Extra lift is needed under the deck of an underwater vehicle, in the gap between its bow and stern thrusters. Two of these blocks are stacked on each side, so 120 are needed a year.

Datum: the deck's underside, on the centreline at mid-length; x outboard, y aft.

- Lift: at least 1.2 kgf each at 1000 m.
- Two M10 studs hang from the deck at x 165, y ±40, and pass through both blocks.
- Side frame: inner face at x 280.
- The thrusters' jets cross this space at an angle. Their near edges run from y ±264 at x 115 to y ±35 at x 276, and must stay free.
- A vertical thruster's stream passes inboard, through an opening of 95 mm radius centred on x 0.
- The stack may hang down 250 mm.
- One shape should serve both sides.

The jets decide the outline. They close in toward the side frame, so the block tapers from 200 mm long inboard to 50 mm outboard. Its outer corners stay about 8 mm clear of the jets' edges. The inner face at x 115 keeps 20 mm from the vertical thruster's stream.

At 100 bar only syntactic foam holds its volume. Each block is 112 mm high and about 2.2 litres. Foam of 0.385 kg a litre, in sea water of 1.025, lifts 0.64 kgf a litre, so a block lifts 1.4 kgf. The foam must be rated for 1000 m and weigh no more than 0.47 kg a litre, at which a block still lifts 1.2 kgf. Two make a 224 mm stack, within the 250 mm allowed, and the router's cutter needs to reach only half that depth.

The shape is the same fore and aft of its middle, so a block turned half round fits the other side. The two holes are 12 mm, which lets the M10 studs stand slightly out of true. Corners are rounded to 12 mm, and the foam is painted.

The model, in build123d:

```python
"""Side float. x and y are the brief's; z runs up from the block's own underside, which lies 112 mm below the deck's underside for the upper block and 224 mm for the lower."""

from functools import cache
from math import acos, radians, sin, tan
from build123d import *

UP = (0, 0, 1)
CUT = Mode.SUBTRACT
SIDE_FLOAT, SIDE_FLOAT_T, SIDE_STUDS = [(115, -100, 12), (276, -25, 12), (276, 25, 12), (115, 100, 12)], 112, [(165, -40), (165, 40)]


def outline(points):
    """A face inside the points (x, y); a third number rounds that corner."""
    corners = [Vector(*p[:2]) for p in points]
    bends = []
    for k, point in enumerate(points):
        here, radius = corners[k], point[2] if len(point) > 2 else 0
        back, on = (corners[k - 1] - here).normalized(), (corners[(k + 1) % len(points)] - here).normalized()
        half = acos(max(-1, min(1, back.dot(on)))) / 2
        leg = radius / tan(half)
        bends.append([here + back * leg, here + (back + on).normalized() * (radius / sin(half) - radius), here + on * leg] if radius else [here])
    edges = []
    for bend, following in zip(bends, bends[1:] + bends[:1]):
        if len(bend) == 3:
            edges.append(Edge.make_three_point_arc(*bend))
        if (following[0] - bend[-1]).length > 1e-6:
            edges.append(Edge.make_line(bend[-1], following[0]))
    return Face(Wire(edges))


def at(origin, z=UP, x=None):
    return Location(Plane(origin=origin, z_dir=z, x_dir=x))


def level(points, z):
    return [(x, y, z) for x, y in points]


def pad(points, start, end, plane=Plane.XY, mode=Mode.ADD):
    extrude(plane.offset(start) * outline(points), end - start, dir=plane.z_dir, mode=mode)


def sink(mouths, way, profile):
    tool = Solid.revolve(Plane.XZ * outline([(0, 0), *profile]), 360, Axis.Z)
    add([tool.moved(at(mouth, way)) for mouth in mouths], mode=CUT)


def drill(mouths, way, diameter, depth, seat=None, point=False):
    """Plain holes; seat: a counterbore's diameter and depth; point: blind, ending in the drill's cone."""
    r = diameter / 2
    mouth = [(seat[0] / 2, 0), (seat[0] / 2, seat[1]), (r, seat[1])] if seat else [(r, 0)]
    sink(mouths, way, [*mouth, (r, depth), (0, depth + point * r * tan(radians(31)))])


@cache
def make_side_float():
    with BuildPart() as p:
        pad(SIDE_FLOAT, 0, SIDE_FLOAT_T)
        drill(level(SIDE_STUDS, 0), UP, 12, SIDE_FLOAT_T)
    return p.part


result = make_side_float()
```
